Between a gearbox and its motor sits this adapter, which must let fitters change the motor with the oil still in. Measured back from its gasket on the gearbox, along the input axis, a 55 mm spigot reaches in to 8.5 mm, a 6006 bearing follows up to 21.5 mm, and a 30 mm hollow shaft, which needs a 30 x 47 x 7 seal, ends at 34.5 mm; the gearbox has four M6 threads at 29 mm beside and 18 mm above and below the axis. The motor is any IEC frame 80 with a 120 mm face, an 80 x 3 mm spigot and four M6 threads on 100 mm; oil stands 34 mm above the axis, the first pinion loads the 6006 with 320 N, the plant is hosed down, and 6,000 are needed a year.

Changing the motor must not disturb the oil, so the adapter has two separate sets of screws. Its own four M6 screws stay in place, with their heads sunk 1 mm short of the motor's spigot. The motor's bolts go in from the gearbox side, through the disc. A narrow neck leaves 27.5 mm in front of the disc, and an M6 x 20 bolt with its head is 24 mm long, so it can be drawn out.

The length is 38.5 mm. Less the 3 mm spigot, that leaves 1 mm between motor and hollow shaft.

One 55 mm bore takes both the gearbox's spigot and the 6006, so the two are in line. Its shoulder at 21.6 mm leaves the bearing 0.1 mm of end play.

The seal always stands in oil and will leak one day. A 4 mm hole low in the motor recess lets that oil out where it can be seen, before it collects against the motor.

The part is die cast in A380, with pockets in the disc that leave 4 mm, and its fits are turned.

CAD program (CadQuery, mm):

```python
"""Motor adapter."""

from math import asin, cos, degrees, radians, sin, tan
import cadquery as cq

ADAPTER = 199.5
MOTOR = 238
STOCK = 0.5
DRAFT = 1.5
WALL = 4
QUARTERS, DIAGONALS = (0, 90, 180, 270), (45, 135, 225, 315)


def polar(r, angle, about=(0, 0)):
    return about[0] + r * cos(radians(angle)), about[1] + r * sin(radians(angle))


def rect(x0, x1, y0, y1):
    return [(x0, y0), (x1, y0), (x1, y1), (x0, y1)]


M7 = 0.01
BEARINGS = {6207: (35, 72, 17), 6206: (30, 62, 16), 6203: (17, 40, 12), 6006: (30, 55, 13), 6204: (20, 47, 14),
            30204: (20, 47, 15.25), 30202: (15, 35, 11.75)}
TAPERS = {30204: (14, 12, 1, 6.3, -77.809, 87.262), 30202: (11, 10, 0.6, 4.7, -57.987, 65.118)}
TIGHT = (6206, *TAPERS)  # outer rings that a sleeve can reach; the others ride in on their shafts and slide into H7 seats
SEAT = {number: (outside - M7 * (number in TIGHT)) / 2 for number, (_, outside, _) in BEARINGS.items()}
LEAD_L = 1
LEAD_ANGLE = 30
LEAD = LEAD_L * tan(radians(LEAD_ANGLE))
CLEAR = {3: 3.4, 4: 4.5, 5: 5.5, 6: 6.6, 8: 8.4, 10: 11}
ADAPTER_SCREWS = rect(-29, 29, -18, 18)
ADAPTER_L, ADAPTER_DISC, ADAPTER_SEAT, ADAPTER_HEADS = MOTOR - ADAPTER, 27.5, 21.6, 28.5
INPUT_SEAL, COUNTERBORE, WEEP, WEEP_D = 24, 11, (0, -37), 4  # the seal's shoulder; room for the screws' heads; outlet for oil that passes the seal
B14_R, B14_SPIGOT, B14_H, B14_SCREWS = 60, 40, 3, [polar(50, a) for a in DIAGONALS]  # IEC 80 B14


def turned(outline):
    """A closed outline of (radius, z), revolved."""
    return cq.Workplane("XZ").polyline(outline).close().revolve(360, (0, 0, 0), (0, 1, 0))


def rod(r, z0, z1, taper=0):
    """A round from z0 to z1 that narrows by the taper."""
    return turned([(0, z0), (r, z0), (r - abs(z1 - z0) * tan(radians(taper)), z1), (0, z1)])


def mouth(r, z, way):
    """The outline of a seat's lead-in at z; the seat goes on that way."""
    return [(r + LEAD, z), (r, z + way * LEAD_L)]


def sector(r0, r1, half, corner, inset, z):
    """The outline at z of a piece of a ring, half the angle to each side of +x, with rounded corners and drawn in by the inset."""
    inner, outer, r = r0 + corner, r1 - corner, corner - inset
    a0, a1 = (half - degrees(asin(corner / c)) for c in (inner, outer))
    c0, c1 = polar(inner, a0), polar(outer, a1)  # centres of the corners
    i0, i1, i2 = polar(r, half + 90, c0), polar(r, (half + a0 + 270) / 2, c0), polar(inner - r, a0)
    o0, o1, o2 = polar(outer + r, a1), polar(r, (half + a1 + 90) / 2, c1), polar(r, half + 90, c1)

    def below(p):
        return p[0], -p[1]

    return (
        cq.Workplane("XY", origin=(0, 0, z))
        .moveTo(*i0)
        .threePointArc(i1, i2)
        .threePointArc((inner - r, 0), below(i2))
        .threePointArc(below(i1), below(i0))
        .lineTo(*below(o2))
        .threePointArc(below(o1), below(o0))
        .threePointArc((outer + r, 0), o0)
        .threePointArc(o1, o2)
        .close()
        .val()
    )


def adapter_casting():
    end, floor = ADAPTER_L + STOCK, ADAPTER_L - B14_H - STOCK
    casting = (
        rod(B14_R, end, ADAPTER_DISC, DRAFT)
        .union(rod(32, ADAPTER_DISC, -STOCK, DRAFT))  # neck
        .edges(cq.selectors.BoxSelector((-1, -1, ADAPTER_DISC - 0.1), (1, 1, ADAPTER_DISC + 0.1)))
        .fillet(1)
    )
    for x, y in ADAPTER_SCREWS:
        casting = casting.union(rod(7.5, ADAPTER_DISC + 1, -STOCK, DRAFT).translate((x, y, 0)))
    casting = casting.cut(
        turned([(0, -1), (27.2, -1), (26.8, ADAPTER_SEAT - STOCK), (21, ADAPTER_SEAT - STOCK), (21.2, INPUT_SEAL + STOCK),
                (22.9, INPUT_SEAL + STOCK), (23.2, floor), (27, floor), (27.3, floor - 3.5), (B14_SPIGOT - 0.8, floor - 3.5),
                (B14_SPIGOT - 0.4, end + 1), (0, end + 1)])
    )
    top, bottom = end + 1, ADAPTER_DISC + WALL
    inset = (top - bottom) * tan(radians(3))
    pocket = cq.Workplane(
        obj=cq.Solid.makeLoft([sector(43.5, 56.5, 37, 2, inset, bottom), sector(43.5, 56.5, 37, 2, 0, top)], True)
    )
    for a in QUARTERS:
        casting = casting.cut(pocket.rotate((0, 0, 0), (0, 0, 1), a))
    for x, y in ADAPTER_SCREWS:
        for core in (rod(5.2, end + 1, ADAPTER_HEADS + STOCK, 2), rod(3.1, -1, ADAPTER_SEAT - STOCK, DRAFT)):
            casting = casting.cut(core.translate((x, y, 0)))
    for x, y in B14_SCREWS:
        casting = casting.cut(rod(3.1, end + 1, ADAPTER_DISC + 2, 3).translate((x, y, 0)))
    return casting


ADAPTER_BORE = [*mouth(SEAT[6006], 0, 1), (SEAT[6006], ADAPTER_SEAT), (20.5, ADAPTER_SEAT)]
ADAPTER_RECESS = [(B14_SPIGOT + 0.5, ADAPTER_L), (B14_SPIGOT, ADAPTER_L - 0.5), (B14_SPIGOT, ADAPTER_L - 4), *mouth(23.5, ADAPTER_L - 4, -1),
                  (23.5, INPUT_SEAL), (20.5, INPUT_SEAL)]

result = (
    adapter_casting()
    .intersect(turned([*ADAPTER_BORE, *reversed(ADAPTER_RECESS), (70, ADAPTER_L), (70, 0)]))
    .copyWorkplane(cq.Workplane("XY", origin=(0, 0, ADAPTER_L)))
    .pushPoints(ADAPTER_SCREWS)
    .cboreHole(CLEAR[6], COUNTERBORE, ADAPTER_L - ADAPTER_HEADS)
    .pushPoints(B14_SCREWS)
    .hole(CLEAR[6])
    .pushPoints([WEEP])
    .hole(WEEP_D)
)
```
